- Closes the rear of a housing over a sliding mechanism, on one side of a square steel column. Each machine needs a left and a right, 300 pieces a year in all.
- Datum: the column's centre line, the housing's mid-height, and the seam with the front cover.
- Column: its side is 50.8 mm from centre.
- Front cover: 540 mm wide overall, 152 mm high, corners of 12 mm. Its screw bosses end 55 mm ahead of the seam, 258 mm from centre and 54 mm above and below the middle, for 3.5 mm tapping screws driven from the rear.
- Steel beam inside: 127 mm high, ending 250 mm from centre. It has M4 threads at 100 and 210 mm, on mid-height, with faces 32.6 mm behind the seam.
- Load: knocks and leaning hands only. Wiped with disinfectant.

One mould should serve both sides, so I keep the cup symmetrical about mid-height: turned over, the left one is the right one. It is ABS with 2.5 mm walls and 1° of draft, 37 mm deep, just enough to pass behind the beam.

Two short pads rest on the beam's threads and take M4 screws, so the cup hangs on steel and not on the front cover.

The front cover's bosses lie 55 mm beyond the seam. Two hollow pillars reach them, standing between the beam's end at 250 mm and the outer wall. They are 11 mm across at the tip, with a 7.4 mm well in which the screw head disappears onto a 3 mm floor.

Toward the column the cup is simply open. Its edge stops 0.5 mm short of the steel and leans with the draft, so it leaves the mould without a slide.

The part in OpenSCAD (millimetres):

```openscad
// Carrier back. One of the two rear cups of the carrier housing; its pillars reach into the front.

$fn = 96;

CLEAR_4 = 4.5;  // clearance hole
SHELL = 2.5;  // wall and draft of the moulded housings
DRAFT = 1;
RIB_DRAFT = 0.6;
SLOPE = tan(DRAFT);
RIB_SLOPE = tan(RIB_DRAFT);
TAPPING_CLEAR = 3.9;
BOSS_H = 18;
WELL = 7.4;  // hollow pillars, in which the screw heads sit
WELL_FLOOR = 3;
PILLAR = 11;
RIVET_NUT_HEAD = 1;
SLEEVE = 101.6;
BEAM_D = 25.4;
GUIDE_SEAT = 5;
CASE_X = [15, 125];
CASE_SEAM = 52;
CASE_Y = 270;
CASE_Z = [1114, 1266];
CASE_SCREWS = [-54, 54];
CASE_FIXINGS = [100, 210];
CASE_SCREW_Y = CASE_Y - 12;

BEAM_X = SLEEVE / 2 - GUIDE_SEAT - BEAM_D / 2;
CASE_H = CASE_Z[1] - CASE_Z[0];
CASE_FRONT = CASE_X[1] - CASE_SEAM;
CASE_BACK = CASE_SEAM - CASE_X[0];
CASE_BOSS = CASE_FRONT - BOSS_H;
CASE_POSTS = [for (z = CASE_SCREWS) [CASE_SCREW_Y, z]];
CORNER = 12;
SOFT = 6;

fixings = [for (y = CASE_FIXINGS) [y, 0]];
beam = CASE_SEAM - BEAM_X + BEAM_D / 2 + RIVET_NUT_HEAD;
eps = 0.01;

// One corner of the housing: a drafted post with its far edge rounded.
module drafted_corner(r, top, soft) {
    cz = top - soft;
    cx = r - (cz + 1) * SLOPE - soft / cos(DRAFT);
    steps = 24;
    rotate_extrude()
        polygon(concat(
            [[0, -1], [r, -1]],
            [for (i = [0:steps])
                let (a = DRAFT + (90 - DRAFT) * i / steps)
                [cx + soft * cos(a), cz + soft * sin(a)]],
            [[0, top]]
        ));
}

// A side of the carrier housing as a solid; x is across the machine, and the seam is z = 0.
module case_body(depth, inset) {
    hull()
        for (x = [-1, 1], y = [-1, 1])
            translate([x * (CASE_Y - CORNER + SLOPE), y * (CASE_H / 2 - CORNER + SLOPE), 0])
                drafted_corner(CORNER - inset, depth - inset, SOFT - inset);
}

module beside_sleeve() {
    edge = SLEEVE / 2 + 0.5;
    rotate([90, 0, 0])
        linear_extrude(height = 2 * CASE_H, center = true)
            polygon([[-400, -2], [edge, -2], [edge + 100 * SLOPE, 98], [-400, 98]]);
}

// Drafted pins that end at z and widen upwards.
module bosses(z, points, d, length) {
    for (p = points)
        translate([p[0], p[1], z])
            cylinder(h = length, r1 = d / 2, r2 = d / 2 + length * RIB_SLOPE);
}

module holes(z, points, d, depth) {
    for (p = points)
        translate([p[0], p[1], z])
            cylinder(h = depth, d = d);
}

// The hollows of pillars that end at z, and the screw holes in their floors.
module screw_wells(z, points, d = TAPPING_CLEAR) {
    holes(z - eps, points, d, WELL_FLOOR + 2 * eps);
    bosses(z + WELL_FLOOR, points, WELL, 100);
}

difference() {
    union() {
        difference() {
            case_body(CASE_BACK, 0);
            case_body(CASE_BACK, SHELL);
            translate([-300, -100, -2])
                cube([600, 200, 2]);
            beside_sleeve();
        }
        bosses(beam, fixings, 10, CASE_BACK - beam - 1);
        bosses(-CASE_BOSS, CASE_POSTS, PILLAR, CASE_BOSS + CASE_BACK - 1);
    }
    holes(CASE_BACK - 10, fixings, CLEAR_4, 10 + eps);
    screw_wells(-CASE_BOSS, CASE_POSTS);
}
```
